Keep a cylinder's rod eye in the middle of its fork. The eye is 12 mm wide and swings on a 9.95 mm pin. The fork's inner faces are 62 mm apart, which leaves 25 mm on each side, and one of your pieces goes in each gap.

The eye has a lined bush of 12 mm outside diameter, set in a steel bore with a 0.5 mm chamfer. Please don't run on the soft lining alone. The eye must swing freely, and the pin is pushed through last, by hand, with your pieces held in place. There is only slight side load. Indoors, no grease, 20 pieces a year.

A plain tube on the pin fills the gap. At 24.7 mm long it leaves 0.3 mm on each side, so the eye swings freely but can't wander.

The outside diameter comes from the eye's face. The bush ends at 12 mm and the chamfer at 13, so the tube is 14 mm across. Its flat rim, 13.4 mm across inside the edge chamfer, still reaches solid steel. The bore is 10.2 mm, loose enough for the pin to find its way through by hand.

It carries almost nothing, so free-cutting steel 11SMnPb30 will do: turned and parted off in one setting, with 0.3 mm chamfers on all rims.

The part in CadQuery (millimetres):

```python
"""Forearm sleeve."""

import cadquery as cq

ROD_EYE_BORE = 10
EYE_SLEEVE_WALL = 2
EYE_SLEEVE_PLAY = 0.2
EYE_PLAY = 0.3
ROD_EYE_W = 12
FOREARM_W = 78
FOREARM_WALL = 8


def sleeve(d, bore, length):
    return (
        cq.Workplane("XY")
        .circle(d / 2)
        .circle(bore / 2)
        .extrude(length)
        .edges("%CIRCLE")
        .chamfer(0.3)
    )


bore = ROD_EYE_BORE
length = FOREARM_W / 2 - FOREARM_WALL - ROD_EYE_W / 2 - EYE_PLAY

result = sleeve(bore + 2 * EYE_SLEEVE_WALL, bore + EYE_SLEEVE_PLAY, length)
```
